The carrying handle of a battery pack is a bail that folds into a shallow recess. A spring must fold it back and keep it there, however the pack lies in transport.

- The bail turns on a 3.9 mm pin and swings out by 94 degrees. It weighs about 30 g, 21 mm from the pin, so staying folded takes 0.3 N x 21 mm = 6 N mm.
- The recess's wall is 3.6 mm from the pin's axis.
- One end engages the bail's arm, in a 1.5 mm hole that runs parallel to the pin, 10 mm from it. The arm is 4 mm thick.
- The other end engages a 2 mm hole in the recess's floor. The floor's inner face lies 8.1 mm behind the pin's axis and its outer face 9.6; nothing may stick out behind. This hole lies 25.2 mm from the arm's inner face and 2.8 below the pin's axis.
- Indoor use, ten years. 4,000 springs a year.

A torsion spring round the pin needs no room of its own. I wind it from 1 mm wire of 301 stainless on a wire former. The coil is 6.6 mm outside, inside the 7.2 that the wall allows, and its 4.6 mm bore leaves 0.35 mm round the pin.

It has nearly 16 turns, which gives about 34 N mm per radian: 190,000 x 0.049 / (3.14 x 5.6 x 15.8). Fitted with 30 degrees of preload it holds the folded bail with 18 N mm, three times what the weight asks. With the bail open it is wound by 124 degrees and gives 73 N mm, at a bending stress of about 740 MPa, moderate for hard spring wire.

Opening winds the coil tighter and adds a quarter turn. The 0.25 mm gaps between turns make room for it.

One end reaches out 10 mm and hooks sideways 3.5 mm into the arm. The other runs straight into the floor's hole and stops 0.2 mm short of its back.

The model, in CadQuery:

```python
"""Handle spring. Torsion spring that folds the bail back.

Drawn as it sits with the bail folded, wound up by 30 degrees; it is made with 30 degrees less.
Origin: on the pin's axis, 5.5 mm from the arm's inner face. z runs along the pin, away from that arm;
the recess's floor lies toward +x, turned 16 degrees to +y.
"""

from math import asin, degrees
import cadquery as cq

DISH_DEPTH = 12
PIN_Z = -2.4
COIL_WIRE = 1
COIL_R = 2.8
COIL_PITCH = 1.25
COIL_REACH = 10
COIL_HOOK = 9
COIL_BEND = 2
COIL_START = 270 - degrees(asin(COIL_R / COIL_REACH))
COIL_TURNS = 16 - (COIL_START - 180) / 360

height = COIL_TURNS * COIL_PITCH
corner_y = -((COIL_REACH**2 - COIL_R**2) ** 0.5)
axis = (cq.Vector(0, 0, 0), cq.Vector(0, 0, 1))

hook = (
    cq.Workplane("YZ", origin=(COIL_R, 0, 0))
    .moveTo(corner_y, -COIL_HOOK)
    .lineTo(corner_y, -COIL_BEND)
    .tangentArcPoint((corner_y + COIL_BEND, 0), relative=False)
    .lineTo(0, 0)
    .wire()
    .val()
)
coil = [
    cq.Wire.makeHelix(
        COIL_PITCH, height / 16, COIL_R, center=cq.Vector(0, 0, height * k / 16)
    )
    .rotate(*axis, 360 * COIL_TURNS * k / 16)
    .Edges()[0]
    for k in range(16)
]
leg = cq.Edge.makeLine(
    cq.Vector(COIL_R, 0, height),
    cq.Vector(COIL_R, DISH_DEPTH + PIN_Z - 0.2, height),
).rotate(*axis, 360 * COIL_TURNS)
wire = cq.Wire.assembleEdges([*hook.Edges(), *coil, leg])

result = (
    cq.Workplane("XY", origin=(COIL_R, corner_y, -COIL_HOOK))
    .circle(COIL_WIRE / 2)
    .sweep(wire, transition="transformed")
)
```
